To drive filament, a feeder squeezes it between a toothed wheel and a ball bearing, and this lever carries the bearing. With the datum on its 5 mm pivot pin (x along the pin, y toward the filament, z up), it has 14 mm between a wall and the pin's flange; the bearing, 10 × 4 mm with a 3 mm bore, turns on a 2.9 × 13 mm thread-forming screw at y 3.5, z 15.5, and touches the filament at y 8.4. The filament's guides stand below z 7.5 and above z 23.5, from y 6.3 on and from x -4 to the wall at x 7. A spring of 7.5 mm diameter pushes toward the filament with 30 N at z 28.5, and 7.5 N more for each mm that it closes further, from a seat at y -3, and must produce about 55 N at the bearing. A thumb opens the lever by 5° from the negative x side, where there is room to x -35 and under a deck at z 42.5. Ten a year.

The levers are set by the spring and the bearing: 30 N × 28.5 / 15.5 = 55 N, as asked. What is left is to hold both in line and give the thumb a handle.

The lever is printed in PA12, 13 mm wide, so it has 1 mm of play along the pin. The body is 10 mm thick, with a 5.3 mm bore for the pin. A slot 4.4 mm wide takes the bearing between two cheeks, from which it stands 1 mm proud toward the filament. A 2 mm pocket keeps the spring in place.

An arm 8 mm thick runs round to a pad about 33 mm from the pivot. Lifting it by 5° draws the bearing back 1.35 mm. That takes about 25 N at first and 40 N at the end, as the spring closes further. The pad rises at most 3.5 mm, and the deck is 8 mm above it.

CAD program (CadQuery, mm):

```python
"""Lever. Presses its bearing against the filament; the thumb opens it by lifting the pad on its arm toward the deck.

The origin is not on the pivot pin: the pin's axis lies at y -9.325, z 182.5, and x = 0 is midway between the wall and the pin's flange."""

import cadquery as cq

NEMA_HOLES = 31
FILAMENT_D = 1.75
WHEEL_ROOT_R = 5.3
FEED_Y = WHEEL_ROOT_R + FILAMENT_D / 2
FEED_Z = 198
PIVOT = (FEED_Y - NEMA_HOLES / 2, FEED_Z - NEMA_HOLES / 2)
PINCH = (-5 - FILAMENT_D / 2, FEED_Z)  # bearing 623
LEVER_W = 13
LEVER_T = 10
LEVER_TOP = 217
LEVER_ARM = 8
LEVER_PAD = (-26, 17, 31)
PIVOT_D = 5
SPRING_D = 7.5
SPRING_Z = 211
SPRING_POCKET = 2

PILOT = {2.2: 1.7, 2.9: 2.3, 4.2: 3.3}  # for thread-forming screws

y, z = PIVOT
lever = (
    cq.Workplane("YZ")
    .moveTo(y - LEVER_T / 2, z)
    .threePointArc((y, z - LEVER_T / 2), (y + LEVER_T / 2, z))
    .lineTo(y + LEVER_T / 2, LEVER_TOP)
    .lineTo(y - LEVER_T / 2, LEVER_TOP)
    .close()
    .extrude(LEVER_W / 2, both=True)
)
boss = cq.Workplane("YZ").center(*PINCH).circle(4).extrude(LEVER_W / 2, both=True)

arm, (pad_x, pad_near, pad_far) = -LEVER_W / 2 - 1, LEVER_PAD
plan = (
    cq.Workplane("XY", origin=(0, 0, LEVER_TOP))
    .polyline([
        (arm - LEVER_ARM, y - LEVER_T / 2),
        (0, y - LEVER_T / 2),
        (0, y + LEVER_T / 2),
        (arm, y + LEVER_T / 2),
        (arm, pad_far),
        (pad_x, pad_far),
        (pad_x, pad_near),
        (arm - LEVER_ARM, 0),
    ])
    .close()
    .extrude(-LEVER_ARM)
    .edges("|Z")
    .edges("not >X")
    .fillet(3)
)
lever = lever.union(boss).union(plan)

bearing = cq.Workplane("YZ", origin=(-2.2, *PINCH)).circle(11.4 / 2).extrude(4.4)
screw = cq.Workplane("YZ", origin=(-LEVER_W / 2, *PINCH)).circle(PILOT[2.9] / 2).extrude(LEVER_W)
spring = (
    cq.Workplane("XZ", origin=(0, y - LEVER_T / 2, SPRING_Z))
    .circle((SPRING_D + 0.5) / 2)
    .extrude(-SPRING_POCKET)
)
lever = lever.cut(bearing).cut(screw).cut(spring)

pivot_side = cq.Plane(origin=(-LEVER_W / 2, y, z), xDir=(0, 1, 0), normal=(-1, 0, 0))
result = (
    lever.copyWorkplane(cq.Workplane(pivot_side))
    .pushPoints([(0, 0)])
    .cskHole(PIVOT_D + 0.3, PIVOT_D + 0.3 + 2 * 0.3, 90)
)
```
